Rain must not pass under the removable hood of a drone's electronics. The hood's rim is a rectangle of 2 mm panels, 114 mm wide outside; from the front panel's outer face, the rear panel lies at 153 to 155 mm and the side panels end at 156 mm. Screwed down on its posts, the hood stands 1.4 mm above a flat aluminium deck. Inside, a lid lies on the deck from 4 to 152 mm, and the posts reach 53.2 mm to either side of the middle. The hood comes off for service many times, and the seal should stay on the deck when it does. One per aircraft, 100 a year.

The posts set the gap, so the seal only has to fill 1.4 mm without pushing hard on thin panels. Soft closed-cell foam, 2 mm thick, is squeezed by 30% there. It is self-adhesive, so it stays on the deck when the hood is lifted.

It is one closed ring, because a strip would have a joint at which water could enter. A laser cuts it from sheet with no die.

The band is 4 mm wide, and its place is tight. Outside it measures 115 × 157.5 mm, which puts 0.5 mm beyond the side panels and 1 mm in front. Inside it measures 107 × 149.5 mm, which clears the posts by 0.3 mm and the lid by 1 mm at the front and 0.5 mm at the rear. A wider band would ride up on the lid.

The model, in FreeCAD:

```python
"""Hood gasket, unsqueezed, on the deck at z = 0.

y runs to the rear; y = 0 lies 72 mm behind the front panel's outer face.
HOOD_X, HOOD_FRONT and HOOD_REAR are the middles of the 2 mm panels.
"""

import FreeCAD as App
import Part
from FreeCAD import Vector

HOOD_X = 56
HOOD_FRONT = -71
HOOD_REAR = 82
GASKET_T = 2
GASKET_W = 4
GASKET_OUT = 1.5


def rounded_plate(width, length, radius):
    y = (HOOD_FRONT + HOOD_REAR + 0.5) / 2
    plate = Part.makeBox(width, length, GASKET_T, Vector(-width / 2, y - length / 2, 0))
    corners = [e for e in plate.Edges if e.BoundBox.ZLength > GASKET_T / 2]
    return plate.makeFillet(radius, corners)


width, length = 2 * (HOOD_X + GASKET_OUT), HOOD_REAR - HOOD_FRONT + 2 * GASKET_OUT + 1.5
gasket = rounded_plate(width, length, 1).cut(
    rounded_plate(width - 2 * GASKET_W, length - 2 * GASKET_W, 1)
)

result = gasket
Part.show(result)
```
